- Gives a two-pole capacitor motor its second phase, a quarter turn from the main winding. 115 V, 50/60 Hz, in series with 5 µF.
- Radii from the motor's axis; heights from each end face of the 40 mm stator core.
- Core: four neighbouring slots centred on 90° and four on 270°. Their film liners stand out 2 mm at each end.
- Main winding, inserted afterwards: its end turns cross over these slots, at radii of 25.5 to 33.2 mm and heights of 8.3 to 23 mm.
- Insulating film 0.25 mm thick goes between the two windings.
- Housing: its metal wall comes in to a radius of 40.3 mm at a height of 17 mm. At least 1.5 mm of air is needed.
- Conductors should fill less than half of any bundle.
- The motor's cut-out opens at 130 °C.
- 4,000 a year.

The main winding's end turns cross right over these slots, so this winding has to get out from under them. It is wound from 0.335 mm enamelled copper, inserted, laced and varnished.

Each pole has two coils of 160 turns, all in series, which takes the eight slots. The wires run straight for 3 mm past the core, clear of the liners' 2 mm cuffs. They then bend outward in a flat knee between heights of 3 and 8 mm, which leaves 0.3 mm under the main winding for the film. The knee spans 56°, enough for all four slots.

Beyond the knee, the end turns pass round the outside of the main winding, at radii of 33.5 to 38 mm. The inner radius again leaves 0.3 mm for film, and the outer one leaves 2.3 mm of air to the housing. Each bundle is 4.5 mm thick and 14 mm high. Its 320 turns fill 320 × 0.088 / 63 = 45% of it, so that varnish gets in.

CAD program (build123d, mm):

```python
"""Auxiliary winding. Its coils bend outward in a knee, and pass round the main winding in bundles of 320 turns, 45% full."""

from math import cos, radians, sin, tan
from build123d import *

CORE_L = 40
SLOTS = 24
SLOT_LIP = 23
SLOT_END = 30
SLOT_R = 2.5
LINER_T = 0.25
WEDGE_T = 0.8
WEDGE_LEG = 0.5
WEDGE_LAP = 2.4
COIL_BORE_R, PHASE_R, COIL_R = SLOT_LIP + WEDGE_LAP + 0.1, 33.2, 38  # the main end turns lie inside the phase insulation, the auxiliary ones outside
COIL_LOW = 3
AUX_KNEE = 8
AUX_HEAD = 17
PHASE_GAP = 0.3
KNEE_ARC = 56
AUX_ARC = 150


def turned(*points, arc=360):
    """A solid of revolution about z through (r, z) or (r, z, corner radius)."""
    with BuildPart() as solid:
        with BuildSketch(Plane.XZ) as section:
            Polygon(*[p[:2] for p in points], align=None)
            for r, z, radius in (p for p in points if len(p) == 3):
                fillet(section.vertices().sort_by_distance((r, z))[0], radius)
        revolve(axis=Axis.Z, revolution_arc=arc)
    return solid.part


def slot(inset=0, lip=SLOT_LIP):
    """A round-bottomed slot along +x between parallel teeth."""
    half, r = 180 / SLOTS, SLOT_R - inset
    x, y = SLOT_END - r * sin(radians(half)), r * cos(radians(half))
    narrow = y - (x - lip) * tan(radians(half))
    with BuildSketch() as outline:
        with BuildLine():
            Polyline((x, y), (lip, narrow), (lip, -narrow), (x, -y))
            ThreePointArc((x, -y), (SLOT_END + r, 0), (x, y))
        make_face()
    return outline.sketch


def wedge_section():
    """A channel that shuts a slot's mouth; its legs lap inside the liner."""
    with BuildSketch() as section:
        add(slot(LINER_T))
        add(slot(LINER_T + WEDGE_LEG, SLOT_LIP + WEDGE_T), mode=Mode.SUBTRACT)
        with Locations((SLOT_LIP, 0)):
            Rectangle(2 * WEDGE_LAP, 2 * SLOT_R, mode=Mode.INTERSECT)
    return section.sketch


def end_turns(r0, r1, low, high, middle, arc):
    """A bundle of end turns, low to high above the core; the core's middle is z = 0."""
    z0, z1 = CORE_L / 2 + low, CORE_L / 2 + high
    return Rot(Z=middle - arc / 2) * turned((r0, z0, 1), (r1, z0, 1), (r1, z1, 1), (r0, z1, 1), arc=arc)


def coil_sides(middles, high):
    """The conductors in four neighbouring slots about each of these angles."""
    side = slot(LINER_T + 0.02, SLOT_LIP + WEDGE_T + 0.05) - wedge_section()
    with BuildPart() as sides:
        with BuildSketch():
            for middle in middles:
                with PolarLocations(0, 4, middle - 1.5 * 360 / SLOTS, 4 * 360 / SLOTS):
                    add(side)
        extrude(amount=CORE_L / 2 + high)
    return sides.part


with BuildPart() as winding:
    add(coil_sides((90, 270), COIL_LOW + 2))
    add([end_turns(COIL_BORE_R, COIL_R, COIL_LOW, AUX_KNEE, middle, KNEE_ARC) for middle in (90, 270)])
    add([end_turns(PHASE_R + PHASE_GAP, COIL_R, COIL_LOW, AUX_HEAD, middle, AUX_ARC) for middle in (0, 180)])
    mirror(about=Plane.XY)

result = winding.part
```
